- Upright insulating wall between two neighbouring coils, up to 504 V apart. It also steadies cables. 4,000 a year.
- Datum: top of the lower yoke, on the core's mid-plane. Front is negative.
- Coils: 150 to front and rear, from 27 to 303 high. Strips 8.9 thick brace them against this part.
- Above: clamp flanges at 330, reaching 111 to front and rear.
- Below, at the front: live bars up to 16 high ahead of -136, and taller live parts ahead of -184.
- Front cover: inner face at -264; hood at 455.
- A 16 mm² cable crosses from coil to coil at -145, 396 high, and must be held.
- Other cables run down the front near -166 and need tying at 234 and 144.
- A movable cable serves terminals between 153 and 288 high; hold it near -214 within that range.
- Coil surfaces near 190 °C.

One flat sheet can do both jobs, so I rout the barrier from 3.18 mm GPO-3 laminate, ordered to class 220. Routing gives any outline without a die, and corners of 4 leave no points to catch the cables. They don't blunt the sheet's own edges, so those round the holes and along the front strip and arm are to be broken by about 0.5 after routing, as the cables and their ties bear on them.

The main field runs from the yoke to 326, which is 4 under the clamps, and from -120 to 150. Ahead of it a strip reaches -166, past the coils' fronts. The strip starts 42 up, 26 above the live bars beneath it.

The same strip rises to 416 as an ear, passing 9 ahead of the clamp flange. A 16 mm hole at 396 lets the crossing cable through and gives its binding a hold.

For the movable cable an arm 40 high reaches out to -226, still 38 from the cover. Its 6 mm tie hole sits at 189, within the terminals' height, so one loop can serve them all. Two more tie holes at -154 hold the fixed cables.

The model, in build123d:

```python
"""Phase barrier. Stands between two coils and braces the delta leads and the tap jumpers."""

from math import sqrt
from build123d import *

SHEET = 1.52  # 16 gauge
FOOT_H = 76
PAN_Z = FOOT_H + SHEET  # the floor inside
LEG_W = 85
STACK = 120
WINDOW_H = 332
LAMINATE = 3.18  # 1/8 in glass polyester
PAD_T = 10
STAND_H = 180
CLAMP_H = LEG_W + LAMINATE
STAND_Z = PAN_Z + PAD_T
CLAMP_Z = STAND_Z + STAND_H
WINDOW_Z = CLAMP_Z + CLAMP_H  # top of the lower yoke
YOKE_Z = WINDOW_Z + WINDOW_H  # underside of the upper yoke
YOKE_GAP = 2  # over the upper blocks: the yoke seats on the legs, and the tie rods draw the clamps down to the coils
UPPER_CLAMP_Z = YOKE_Z - YOKE_GAP
BAR_T = 6.35
DUCT = BAR_T + LAMINATE
WEDGE_T = 6.35
TUBE_PLAY = 1
TUBE_R = 3
TUBE_STICK_D, CORNER_STICK_D = DUCT, 11.11  # 3/8 and 7/16 in
LAYERS = [
    ("tube", 2, None),
    ("inner secondary", 10, TUBE_STICK_D),  # turns 1 to 15 of the sheet
    ("outer secondary", 10, CORNER_STICK_D),  # turns 16 to 30
    ("barrier", 1.5, CORNER_STICK_D),
    ("inner primary", 11, None),  # turns 1 to 66 of the wire, in two layers
    ("outer primary", 11, CORNER_STICK_D),  # turns 67 to 126, in two more
    ("band", 0.5, None),  # glass tape, half lapped, over all the turns and onto both collars
]


def coil_build():
    """The rounds (x, y, radius) over which each layer lies in one quarter of the coil, from its side to its front: inside and outside."""
    rounds, inside, outside = [(LEG_W / 2 + TUBE_PLAY - TUBE_R, STACK / 2 + WEDGE_T - TUBE_R, TUBE_R)], {}, {}
    for layer, build, stick in LAYERS:
        if stick:
            x, y, r = rounds[-1]
            rounds = [*rounds, (x + sqrt((stick - DUCT) * (2 * r + DUCT)), y + r + DUCT - stick / 2, stick / 2)]
        inside[layer] = rounds
        outside[layer] = rounds = [(x, y, r + build) for x, y, r in rounds]
    return inside, outside


def half_sizes(layers):
    """Half width and half depth of each layer."""
    return {layer: Vector(max(x + r for x, _, r in rounds), max(y + r for _, y, r in rounds)) for layer, rounds in layers.items()}


INNER_ROUNDS, OUTER_ROUNDS = coil_build()
OUTSIDE = half_sizes(OUTER_ROUNDS)
COIL_FRONT_Y = -OUTSIDE["outer primary"].Y
PHASE_BARRIER_Y, PHASE_CORNER = 166, 4  # its front edge
PHASE_EAR_W, PHASE_EAR_LIFT, PHASE_EAR_H = 46, 42, 84  # its front strip stands higher: clear of the bars below, and carrying the long delta lead above
LEAD_HOLE, LEAD_HOLE_Y, LEAD_HOLE_Z = 16, -145, UPPER_CLAMP_Z + 66
PHASE_NOSE_Y, PHASE_NOSE_H = 226, 40  # an arm of it holds the tap jumpers, one on each face
TIE_HOLE, TIE_INSET = 6, 12
DELTA_TIES = [(-PHASE_BARRIER_Y, 590), (-PHASE_BARRIER_Y, 500)]  # y and z, on the barrier's edge
JUMPER_TIE = (-PHASE_NOSE_Y, 545)


def phase_barrier_outline():
    """x along the product's y, y up from the lower yoke."""
    front, back, top = -PHASE_BARRIER_Y, round(-COIL_FRONT_Y), WINDOW_H - 3 * YOKE_GAP
    ear_y, ear_top = front + PHASE_EAR_W, WINDOW_H + PHASE_EAR_H
    nose_y, nose_z = JUMPER_TIE
    low, high = (nose_z - WINDOW_Z + s * PHASE_NOSE_H / 2 for s in (-1, 1))
    return [(front, PHASE_EAR_LIFT), (ear_y, PHASE_EAR_LIFT), (ear_y, 0), (back, 0), (back, top), (ear_y, top), (ear_y, ear_top), (front, ear_top),
            (front, high), (nose_y, high), (nose_y, low), (front, low)]


with BuildPart() as barrier:
    with BuildSketch() as sheet:
        Polygon(*phase_barrier_outline(), align=None)
        fillet(sheet.vertices(), PHASE_CORNER)
        with Locations((LEAD_HOLE_Y, LEAD_HOLE_Z - WINDOW_Z)):
            Circle(LEAD_HOLE / 2, mode=Mode.SUBTRACT)
        with Locations(*[(y + TIE_INSET, z - WINDOW_Z) for y, z in (*DELTA_TIES, JUMPER_TIE)]):
            Circle(TIE_HOLE / 2, mode=Mode.SUBTRACT)
    extrude(amount=LAMINATE)

result = barrier.part
```
